Between a drone's body and its port boom lies a short wing that also carries wires. Datum: the axis of a 16 mm carbon joiner tube at the centreline; mm aft, up, and out to port. The chord stands 3° nose up; places on the boom's face and on the starboard half are taken along it and square to it, all others level.

- The tube slides through the full width, 0 to 209.5 out, and takes the bending.
- At 209.5 the boom's face has a symmetric section, 130 long and 23 thick, whose nose is 24 ahead of the tube and 1.5 up. It brings an M4 screw (66 aft, 1.5 up), a 5 mm dowel for incidence (76 aft, 1 up), two motor sockets, together 41.5 x 8 (32 aft, 1.5 up), and a 5 mm aerial socket (57 aft, 1.5 up). The motor sockets stand 10 into this part and meet plugs 10 long that are bonded in it; the aerial's plug in it is 20 long.
- The body's frame has a 6 mm peg from below, 36 aft and 42.5 out. At 3 g it hangs 78 N on this half.
- Lead connectors, 5 x 20, drop in from above at 12 and 27 aft, 60.5 out.
- A 45 mm satellite receiver sits on top, 31 aft and 118 out, level when the chord stands at 3°. Its lead enters the wing under it.
- The starboard half is glued on at 0, with a 4 mm dowel, 20 long, between the two (86 aft, 1.5 up).
- An avionics box sits on top, with a 4 mm peg (41 aft, 58 out) and a 2.2 mm tapping screw (9 ahead, 41 out). Leads from it and the airspeed hose enter the wing in a 14 mm hole (56 aft, 20 out); a second air hose comes up from the body there, through both skins.
- A nipple for the airspeed hose enters the top 33 aft and 177 out, leaning 45° outboard, through a 6 mm hole.
- 70 a year, outdoors.

A hollow wing with sockets, ribs and wire ways inside would be many pieces if fabricated. I print it in PA12 in one piece, with a 1.1 mm skin.

The joiner runs in a full-length sleeve with a 16.3 mm bore, so it slides in by hand. Ribs stand at the root, at 150 mm and at the boom. One more, 46 mm out, lies close to the frame's peg and hangs the body's weight on the sleeve.

The boom's screw and dowel need solid material, so the rear outer corner is solid for 13 mm. It takes a heat-set M4 insert, and a dowel hole that is a little longer along the chord, since the dowel only sets the incidence. The plugs get 0.4 mm all round for a soft silicone bed, so that they can align.

A 50 x 15 mm way through the ribs at the root and at 150 mm passes the leads; the rib by the peg has a smaller window for them. Two slots of 11 x 24 mm let the connectors in from above. A 39 mm pad levels the receiver, and a 6 mm hole through all but the boom's rib lets powder out of the nose.

The model, in CadQuery:

```python
"""Centre wing port, as it lies in the drone: x forward, y to port, z up from the floor.

The brief's datum, the joiner's axis at the centreline, lies at x -64.25, z 153.6. Places that are used with WING are (x, z)
along the chord and square to it; there the joiner is at (-84, 7).
"""

import math
import cadquery as cq

UPPER, LOWER = 1, -1
GLUE = 0.1                     # glue line between printed or cut pieces
PUSH = 0.2                     # play of a bore that is bonded or pushed on once
SLIDE = 0.3                    # play of the joints that are made in the field
LEAD_IN = 0.6
PILOT = 1.8
INSERT_HOLE = {3: 4, 4: 5.6}
INSERT_DEPTH = 8
SLEEVE = 1.5                   # printed wall round a pin or socket
LINING = 1.1                   # printed wall that only backs a skin or a carbon tube
FAR = 300                      # a cut that runs clear through
INCIDENCE = 3
WING = cq.Location((20, 0, 151), (0, 1, 0), -INCIDENCE)
BOOM_Y = 220
ROOT_FACE = 10.5               # from a boom's middle to its flat wing faces
TRAIL = 0.6                    # half of a trailing edge's thickness
JOINER = (-84, 7)
JOINER_D = 16
DOWEL = (-160, 8)
DOWEL_D = 5
BOOM_SCREW = (-150, 8.5)
PLUG = (-116, 8.5)
PLUG_PITCH = 21
PLUG_SIZE = (20.5, 8)
PLUG_LENGTH = 10
SOCKET_LENGTH = 16
SOCKET_DEPTH = 6
PLUG_FLOAT, PLUG_WINDOW = 0.4, (39, 5.4)                              # silicone bed of the wing's plugs; wire way in the shoulder behind each half
COAX_PLUG, COAX_PLUG_D, COAX_NOSE = (-141, 8.5), 5, (3.2, 3.5)
CENTRE_LEAD = (-60, 8.5)
CENTRE_HALF = BOOM_Y - ROOT_FACE
CENTRE_ROWS = [(0, 150, 25), (30, 149, 25), (55, 141, 24), (85, 135, 23), (130, 131, 23), (CENTRE_HALF, 130, 23)]
CENTRE_WALL = 1.1
CENTRE_RIBS = ((0, 2), (150, 2), (CENTRE_HALF - 3.5, 3.5))
KEEL_RIB, KEEL_RIB_WINDOW = (46.4, 2), [(-127, 145.5, 2), (-105, 145.5, 3), (-105, 162, 3), (-127, 157.5, 3)]
HEEL_X, HEEL_DEPTH = -143, 13                              # solid corner that takes the boom's screw and dowel
WIRE_WAY = (-119, 8.5), (50, 15, 5)                        # through the inner ribs
ROOT_DOWEL, ROOT_DOWEL_D, ROOT_DOWEL_LENGTH = (-170, 8.5), 4, 20   # clocks one half on the other
KEEL_PEG, KEEL_PEG_D, BOX_PEG, BOX_PEG_D = (-100, 42.5), 6, (-105.5, 58), 4
PUCK = (-95, 118, 167)
PUCK_H = 12
PUCK_PAD_D = 39
FITTING = (-97, 177, 165)
FITTING_LEAN = 45
NIPPLE_GRIP, NIPPLE_HOLE = 7, 6                            # length that a hose grips on the airspeed nipple; hole for it in the top skin
PHASE_SLOTS, PHASE_SLOT_SIZE = [(-76.5, 60.5), (-91.5, 60.5)], (11, 24)   # let the lead connectors in from above
NOSE_VENT, NOSE_VENT_D = (-69, 8.5), 6                     # lets the powder out of the front cells
LOOM_HOLE = (-120, 20)
LOOM_HOLE_D = 14
RIM_Z = 138
BOX_SKIRT = 146
BOX_FLOOR = 168.5
BOX_SCREW, BOX_SCREW_LENGTH, BOX_FOOT_Z = (-55, 41), 9.5, 170     # holds a foot of the avionics box on the wing
MODULE_BOSS_D = 5.5


def curve(rows, knots):
    """A natural cubic spline through every column of the rows, as a function of the knot value."""
    h = [b - a for a, b in zip(knots, knots[1:])]

    def bends(v):
        m = [0.0] * len(v)
        for _ in range(40):
            for i in range(1, len(v) - 1):
                kink = (v[i + 1] - v[i]) / h[i] - (v[i] - v[i - 1]) / h[i - 1]
                m[i] = (6 * kink - h[i - 1] * m[i - 1] - h[i] * m[i + 1]) / (2 * (h[i - 1] + h[i]))
        return m

    columns = [(v, bends(v)) for v in zip(*rows)]

    def at(s):
        i = min(max(sum(knot <= s for knot in knots) - 1, 0), len(h) - 1)
        b = (s - knots[i]) / h[i]
        a = 1 - b
        return [a * v[i] + b * v[i + 1] + ((a ** 3 - a) * m[i] + (b ** 3 - b) * m[i + 1]) * h[i] ** 2 / 6 for v, m in columns]

    return at


def steps(start, end, count):
    return [start + (end - start) * k / count for k in range(count + 1)]


def across(y):
    """The workplane across the wing's span at y: its x runs along the chord; it looks to starboard."""
    return cq.Workplane(cq.Plane(WING * cq.Location((0, y, 0), (1, 0, 0), 90)))


def rod(place, d, y0, y1):
    """A round bar along the span at place (x, z)."""
    return across(y0).center(*place).circle(d / 2).extrude(y0 - y1)


def bore(place, d, mouth, end):
    """A hole along the span, with a lead-in at its mouth."""
    start, way = (place[0], mouth, place[1]), (0, end - mouth, 0)
    hole = cq.Solid.makeCylinder(d / 2, abs(end - mouth), start, way)
    lead_in = cq.Solid.makeCone(d / 2 + LEAD_IN, d / 2, LEAD_IN, start, way)
    return cq.Workplane(obj=hole.fuse(lead_in).moved(WING))


def slotted(place, d, mouth, end):
    """A bore that is a little longer along the chord, for a dowel that only sets the incidence."""
    rings = [
        cq.Sketch().rect(2 * (r + SLIDE), 2 * r).vertices().fillet(r - GLUE).reset().moved(cq.Location((0, 0, depth)))
        for depth, r in ((0, d / 2 + LEAD_IN), (LEAD_IN, d / 2), (mouth - end, d / 2))
    ]
    return across(mouth).center(*place).placeSketch(*rings).loft(ruled=True)


def post(x, y, d, z0, z1):
    return cq.Workplane("XY", origin=(x, y, z0)).circle(d / 2).extrude(z1 - z0)


def foil_point(foil, u, face, inset=0.0):
    """(x, z) on the upper or lower face of a four-digit section at the part u of its chord, inset along the normal."""
    lead, chord, thick = foil

    def on(v):
        half = 5 * thick * (0.2969 * v ** 0.5 - 0.126 * v - 0.3516 * v ** 2 + 0.2843 * v ** 3 - 0.1036 * v ** 4)
        return lead - v * chord, chord * face * half + face * TRAIL * v

    (x, z), (x1, z1) = on(u), on(u + 1e-9)
    run = math.hypot(x1 - x, z1 - z)
    return x - inset * face * (z1 - z) / run, z + inset * face * (x1 - x) / run


def foil_face(foil, y, face, inset=0.0, end=1.0):
    points = [foil_point(foil, end * (1 - math.cos(t)), face, inset) for t in steps(0, math.pi / 2, 14)]
    return [cq.Vector(x, y, z) for x, z in points]


def last_u(holds):
    """The last part of the chord at which a condition holds."""
    u, step = 0.5, 0.25
    for _ in range(16):
        u, step = u + step * holds(u + step), step / 2
    return u


def foil_wire(foil, y, inset=0.0, tail=1.2):
    """The whole section; an inset one ends where it is as thin as tail."""
    end = last_u(lambda u: foil_point(foil, u, UPPER, inset)[1] - foil_point(foil, u, LOWER, inset)[1] > tail) if inset else 1.0
    points = foil_face(foil, y, UPPER, inset, end)[::-1] + foil_face(foil, y, LOWER, inset, end)[1:]
    skin = cq.Edge.makeSpline(points, parameters=[float(k) for k in range(len(points))])
    return cq.Wire.assembleEdges([skin, cq.Edge.makeLine(points[-1], points[0])])


CENTRE_CURVE = curve(CENTRE_ROWS, [row[0] for row in CENTRE_ROWS])


def centre_foil(y):
    _, chord, thick = CENTRE_CURVE(y)
    return CENTRE_LEAD[0], chord, thick / chord


def centre_body(inset=0.0, y0=0.0, y1=CENTRE_HALF):
    """The port half of the centre wing, in its place."""
    body = cq.Solid.makeLoft([foil_wire(centre_foil(y), y, inset) for y in steps(y0, y1, 8)])
    return cq.Workplane(obj=body.moved(WING * cq.Location((0, 0, CENTRE_LEAD[1]))))


def plug_block(y0, y1, wide, high):
    return across(y0).center(*PLUG).rect(wide, high).extrude(y0 - y1)


def plug_pockets(y0, y1, margin):
    """Round the two motor connectors, and round the aerial's."""
    return plug_block(y0, y1, PLUG_PITCH + PLUG_SIZE[0] + 2 * margin, PLUG_SIZE[1] + 2 * margin).union(
        rod(COAX_PLUG, COAX_PLUG_D + 2 * margin, y0, y1)
    )


def plug_windows(y0, y1):
    """The leads' ways through the shoulders behind them."""
    return plug_block(y0, y1, *PLUG_WINDOW).union(rod(COAX_PLUG, COAX_NOSE[0], y0, y1))


PLUG_FACE = CENTRE_HALF + SOCKET_DEPTH - SOCKET_LENGTH     # where the boom's sockets, which stand into the wing, meet its plugs

end, back, dowel_end = CENTRE_HALF, PLUG_FACE - PLUG_LENGTH, ROOT_DOWEL_LENGTH / 2 + SLIDE
root, middle, outer = CENTRE_RIBS

# skin and ribs
wing = (
    centre_body()
    .union(post(*PUCK[:2], PUCK_PAD_D, PUCK[2] - PUCK_H, PUCK[2]))
    .cut(centre_body(CENTRE_WALL, sum(root), middle[0]))
    .cut(centre_body(CENTRE_WALL, sum(middle), outer[0]))
)

# heel, screw boss and sleeves
heel = across(end).center(HEEL_X - FAR / 2, 0).rect(FAR, FAR).extrude(2 * HEEL_DEPTH)
boss = post(*BOX_SCREW, MODULE_BOSS_D, BOX_FOOT_Z - BOX_SCREW_LENGTH - 2, BOX_FOOT_Z)
wing = (
    wing.union(centre_body(CENTRE_WALL / 2, end - HEEL_DEPTH, end - 1).intersect(heel))
    .union(centre_body(CENTRE_WALL / 2).intersect(boss))
    .union(rod(JOINER, JOINER_D + 2 * LINING, 0, end))
    .union(rod(ROOT_DOWEL, ROOT_DOWEL_D + 2 * SLEEVE, 0, dowel_end + SLEEVE))
    .union(plug_pockets(back - SLEEVE, end, PLUG_FLOAT + SLEEVE))
)

# wire way through the inner ribs
wire_way = (
    across(-1)
    .center(*WIRE_WAY[0])
    .rect(*WIRE_WAY[1][:2])
    .extrude(-sum(middle) - 2)
    .edges("|Y")
    .fillet(WIRE_WAY[1][2])
)
wing = wing.cut(wire_way)

# keel rib with its window
window = (
    cq.Workplane("XZ", origin=(0, sum(KEEL_RIB) + 1, 0))
    .polyline([corner[:2] for corner in KEEL_RIB_WINDOW])
    .close()
    .extrude(KEEL_RIB[1] + 2)
)
for x, z, radius in KEEL_RIB_WINDOW:
    corner = cq.selectors.NearestToPointSelector((x, KEEL_RIB[0] + KEEL_RIB[1] / 2, z))
    window = window.edges(corner).fillet(radius)
wing = wing.union(centre_body(CENTRE_WALL / 2, KEEL_RIB[0], sum(KEEL_RIB)).cut(window))

# bores and pockets along the span
wing = (
    wing.cut(bore(JOINER, JOINER_D + SLIDE, end, end / 2))
    .cut(bore(JOINER, JOINER_D + SLIDE, 0, end / 2))
    .cut(bore(ROOT_DOWEL, ROOT_DOWEL_D + GLUE, 0, dowel_end))
    .cut(slotted(DOWEL, DOWEL_D + SLIDE, end, end - HEEL_DEPTH + 1))
    .cut(rod(BOOM_SCREW, INSERT_HOLE[4], end - INSERT_DEPTH, end))
    .cut(rod(NOSE_VENT, NOSE_VENT_D, -1, sum(middle) + 1))
    .cut(plug_pockets(back, end, PLUG_FLOAT))
    .cut(plug_windows(back - SLEEVE - GLUE, back))
)
plug_mouth = (
    across(end)
    .center(*PLUG)
    .rect(*(size + 2 * (PLUG_FLOAT + LEAD_IN) for size in (PLUG_PITCH + PLUG_SIZE[0], PLUG_SIZE[1])))
    .extrude(LEAD_IN, taper=45)
)
wing = wing.cut(plug_mouth)

# openings in the top skin
phase_slots = (
    cq.Workplane("XY", origin=(0, 0, BOX_FLOOR))
    .pushPoints(PHASE_SLOTS)
    .rect(*PHASE_SLOT_SIZE)
    .extrude(-7.5)
    .edges("|Z")
    .fillet(2)
)
wing = (
    wing.cut(phase_slots)
    .cut(post(*BOX_PEG, BOX_PEG_D + PUSH, BOX_FLOOR - 7.5, BOX_FLOOR))
    .cut(post(*PUCK[:2], LOOM_HOLE_D, BOX_FLOOR - 7.5, BOX_FLOOR))
    .cut(post(*LOOM_HOLE, LOOM_HOLE_D, RIM_Z, BOX_FLOOR))
    .cut(post(*KEEL_PEG, KEEL_PEG_D + PUSH, RIM_Z, BOX_SKIRT))
    .cut(post(*BOX_SCREW, PILOT, BOX_FOOT_Z - BOX_SCREW_LENGTH - 0.8, BOX_FOOT_Z))
)

# leaning hole for the airspeed nipple
nipple_hole = (
    cq.Workplane(cq.Plane(cq.Location(FITTING, (1, 0, 0), -FITTING_LEAN)))
    .workplane(offset=-NIPPLE_GRIP)
    .circle(NIPPLE_HOLE / 2)
    .extrude(NIPPLE_GRIP + 5)
)

result = wing.cut(nipple_hole)
```
